A mobile robot carries its electronics on a sheet-metal shelf inside a welded steel frame. This part supports the shelf's front end.

- Datum: midway between the two front posts, at their rear faces, level with the shelf's underside.
- The posts are 20 mm square steel tube, 120 mm apart between centres, so 100 mm clear.
- The shelf has two 5 mm holes for M4 screws, 35 mm left and right of the datum and 12 mm ahead of it. The screws are driven from above, with no access to a nut below.
- The shelf and what stands on it weigh about 6.5 kg. Half rests here. Allow 100 N for jolts over door sills.
- Dry interior, but the frame is coated as a whole.
- 200 a year.

The part has to bridge 100 mm between two posts, offer a flat seat at shelf level and hold two M4 threads. A length of 20 × 20 × 4 angle in S235 does this with one saw cut at each end, and it welds to the posts.

One leg lies flat under the shelf and is as deep as the posts. The other hangs down at the rear and gives bending stiffness. With 50 N at each screw, 15 mm from the post, the moment is 750 N mm. On a section modulus of about 370 mm³ that is 2 MPa, so the size follows the post's width, not strength.

The 4 mm leg takes the M4 threads directly, so no nut is needed. The two holes are drilled and tapped in a jig after the frame is welded. Weld shrinkage then cannot move them away from the shelf's holes.

The part in OpenSCAD (millimetres):

```openscad
// Front rail, drawn upside down from the datum: y points forward, the seat lies at z = 0 and the second leg stands up. Half a turn about the y axis brings it into place.

$fn = 96;

PLATE = 4;
POST = 20;
POST_XS = [84, 60];
SHELF_SCREW_X = 35;
SIGNS = [-1, 1];
RAIL_SPANS = [for (x = POST_XS) 2 * x - POST];
eps = 0.01;

module front_rail() {
    difference() {
        rotate([90, 0, 90])
            linear_extrude(height = RAIL_SPANS[1], center = true)
                union() {  // angle 20 x 20 x 4
                    square([POST, PLATE]);
                    square([PLATE, POST]);
                }
        for (s = SIGNS)
            translate([s * SHELF_SCREW_X, (POST + PLATE) / 2, -eps])
                cylinder(r = 4 / 2, h = PLATE + 2 * eps);  // M4
    }
}

front_rail();
```
